Braided cables roll back and forth through 350° inside the round iron base of a robot arm, and they need a smooth track there that also keeps dust out of the slit between base and turning turret. Heights are from the base's underside, and bearings run anticlockwise, seen from above, from the middle of the cable opening: the rough cast bore is 296 mm across and ends at 136 mm, the turret's skirt begins at 139 mm with a recess 302 mm across and 168.8 mm high at its ceiling, and the cables need 294 mm clear. The opening takes the wall up to 116 mm from 328° to 31°, fittings stand against it up to 78 mm from there to 120°, and elsewhere the floor's corner radius ends at 20 mm; at 90°, 106 mm up, an M20 access hole goes through the wall, by which the drive's grease outlet is reached; a 0.8 mm plastic trim will cover the top edge, and we build 400 bases a year.

Only 1 mm is free between the cast bore and the cables, so the track has to be thin sheet. I choose 0.8 mm stainless 304: it stays smooth under the braid and doesn't rust where paint would rub off.

It is laser-cut flat, about 926 mm long, its edges are brushed, and it is rolled to an open band. Let go in the bore, it springs out against the wall, and adhesive holds it. Its inside is then 294.3 mm across. That leaves 0.3 mm to spare, and 1.3 mm between the band's ends, while a rough iron casting this wide can well come out 1 mm small. So each bore must be gauged, and ground out to at least 295.7 mm where the band will lie, before the band goes in.

The lower edge steps to suit what stands there: 120 mm over the cable opening, 79 mm over the fittings and 22 mm over the floor's corner. The top is level at 165 mm. That is 29 mm above the base's rim, so dust that enters the slit has to climb behind the band and over it. Only the open joint between the band's ends would let it straight through, so that must be filled with the adhesive, wiped flush inside. With the trim on, 3 mm remain under the recess's ceiling.

At 90° the band covers the wall from 79 mm up, and without an opening it would shut the access hole to the grease outlet. So it has a hole of 22 mm there, with its middle 106 mm up; on the flat sheet that is 152 mm from the end at 31°. The hole is 2 mm wider than the M20 thread, so the band may sit 1 mm off and still leave the thread clear. Its edge is brushed round like the others, since the cables slide over it, and adhesive all round it, between band and wall, stops dust that creeps down behind the band.

The part in build123d (millimetres):

```python
"""Loop liner. The cables' loops slide on it, and its band reaches up into the turret's skirt as a labyrinth against dust.
z = 0 is the base's underside, and +x lies at the bearing of 31 degrees, where the band starts."""

import math
from build123d import *

LOOP_OUT = 147
LINER_STEPS, LINER_END = ((31, 79), (120, 22), (328, 120)), 390.5  # from each bearing on, the liner reaches down to that height
LINER_TOP = 165
LINER_SHEET = 0.8
LINER_HOLE = (90, 106, 22)  # bearing, height and diameter of the hole through which the drive's grease outlet is reached
FLOOR = Location()


def polar(radius, degrees):
    return radius * math.cos(math.radians(degrees)), radius * math.sin(math.radians(degrees))


def rounds(corners, radius=0.0):
    """The circles (x, y, r) that round the corners (x, y[, r]) of an anticlockwise polygon; r is negative in a hollow corner."""
    circles = []
    for before, here, after in zip(corners[-1:] + corners[:-1], corners, corners[1:] + corners[:1]):
        p, r = Vector(here[:2]), here[2] if len(here) > 2 else radius
        a, b = (Vector(before[:2]) - p).normalized(), (Vector(after[:2]) - p).normalized()
        centre = p + (a + b) * (r / abs(a.cross(b).Z))
        circles.append((centre.X, centre.Y, math.copysign(r, -a.cross(b).Z)))
    return circles


def outline(circles, grow=0.0):
    """The sketch inside a band of lines and arcs that is drawn anticlockwise round circles (x, y, r)."""
    circles = [(Vector(x, y), r + grow) for x, y, r in circles]
    if len(circles) == 1:
        return Face(Wire.make_circle(circles[0][1], Plane(circles[0][0])))
    runs = []
    for (p, r), (q, s) in zip(circles, circles[1:] + circles[:1]):
        way = math.degrees(math.atan2((q - p).Y, (q - p).X) - math.acos((r - s) / (q - p).length))
        runs.append((p + Vector(polar(r, way)), q + Vector(polar(s, way)), way))
    edges = []
    for (p, r), last, run in zip(circles, runs[-1:] + runs[:-1], runs):
        if abs(r) > 1e-6:
            sweep = (run[2] - last[2]) % 360 - (360 if r < 0 else 0)
            edges.append(Edge.make_three_point_arc(last[1], p + Vector(polar(r, last[2] + sweep / 2)), run[0]))
        edges.append(Edge.make_line(run[0], run[1]))
    return Face(Wire(edges))


def spin(profile, at=FLOOR, mode=Mode.ADD, arc=360):
    """Revolves an anticlockwise profile of corners (r, z[, fillet]) about the frame's z."""
    revolve(at * Plane.XZ.location * outline(rounds(profile)), Axis(at.position, Plane(at).z_dir), arc, mode=mode)


def turn(degrees):
    return Rot(0, 0, degrees)


LINER_R = LOOP_OUT + 0.95 - LINER_SHEET
LINER_SPANS = [(start - LINER_STEPS[0][0], end - start, foot) for (start, foot), (end, _) in zip(LINER_STEPS, (*LINER_STEPS[1:], (LINER_END, 0)))]

with BuildPart() as liner:
    for start, arc, foot in LINER_SPANS:
        spin([(LINER_R, foot), (LINER_R + LINER_SHEET, foot), (LINER_R + LINER_SHEET, LINER_TOP), (LINER_R, LINER_TOP)], turn(start), arc=arc)
    bearing, height, d = LINER_HOLE
    with Locations(turn(bearing - LINER_STEPS[0][0]) * Pos(LINER_R, 0, height) * Rot(0, 90, 0)):
        Cylinder(d / 2, 10, mode=Mode.SUBTRACT)

result = liner.part
```
